A brush motor in a robot vacuum turns at about 7,300 rpm on a plain 2.3 mm shaft, which ends 6.5 mm from the motor's face; the centring boss round it stands 1.7 mm high. The part wanted here takes the torque from that shaft, at most 0.032 N m, to an acetal gear with 44 teeth of module 0.5, shifted -0.3. That gear's axis is 14 mm away, and its teeth lie between 2.2 and 6.2 mm from the motor's face. The case is greased and closed, and the motor starts and stops many times in each cleaning run. Plan for 100,000 a year.

Centres of 14 mm and module 0.5 leave 12 teeth. So few teeth would be undercut, so they are shifted +0.3, which matches the -0.3 of the gear. The root is 5.05 mm across and leaves 1.36 mm of metal round the bore.

Free-cutting brass is turned, reamed and hobbed. It runs well against acetal and carries heat away from the fast mesh. The greatest tooth load is 0.032 / 0.003 = 11 N, about 17 MPa at the root.

The pinion is 4.3 mm long. It starts 2.2 mm from the motor's face, clear of the boss, and ends flush with the shaft, so it covers the whole mating face. A press fit would load the motor's bearings during assembly. The bore is therefore 2.33 mm, a gap for retaining compound, which is sheared at about 0.9 MPa. A chamfer at one end guides it onto the shaft.

CAD program (CadQuery, mm):

```python
"""Roller pinion. z = 0 is its chamfered end, 2.2 mm from the motor's face; z points away from the motor."""

from math import acos, cos, degrees, radians, sin, tan
import cadquery as cq

LEAD_IN = 0.4
PINION = (12, 0.5, 0.3)
BACKLASH = 0.07
PINION_WIDTH, BOND = 4.3, 0.03  # the pinion is bonded to its shaft with retaining compound
ROLLER_FACE = (2.3, 10, 16, (2.5, 5, 5, 2.1))


def polar(r, angle):
    return r * cos(radians(angle)), r * sin(radians(angle))


def tip_r(gear):
    return gear[1] * (gear[0] / 2 + 1 + gear[2])


def teeth(gear):
    """Involute teeth at 20 degrees, one of them on +x."""
    count, module, shift = gear
    pitch, pressure = count * module / 2, radians(20)
    base, tip, root = pitch * cos(pressure), tip_r(gear), pitch - module * (1.25 - shift)
    involute = lambda angle: tan(angle) - angle
    half = lambda r: degrees((module * (radians(90) + 2 * shift * tan(pressure)) - BACKLASH) / (2 * pitch) + involute(pressure) - involute(acos(min(base / r, 1))))
    low = max(base, root)
    middle = (low + tip) / 2
    at = lambda k, r, side: polar(r, 360 * k / count + side * half(r))
    profile = cq.Workplane("XY").moveTo(*at(0, root, -1))
    for k in range(count):
        if k > 0:
            profile = profile.lineTo(*at(k, root, -1))
        profile = (
            profile.lineTo(*at(k, low, -1))
            .threePointArc(at(k, middle, -1), at(k, tip, -1))
            .lineTo(*at(k, tip, 1))
            .threePointArc(at(k, middle, 1), at(k, low, 1))
            .lineTo(*at(k, root, 1))
        )
    return profile.close()


shaft_d = ROLLER_FACE[0]
bore_d = shaft_d + BOND

result = (
    teeth(PINION)
    .extrude(PINION_WIDTH)
    .faces("<Z")
    .workplane(origin=(0, 0, 0))
    .cskHole(bore_d, bore_d + 2 * (LEAD_IN - 0.1), 90)
)
```
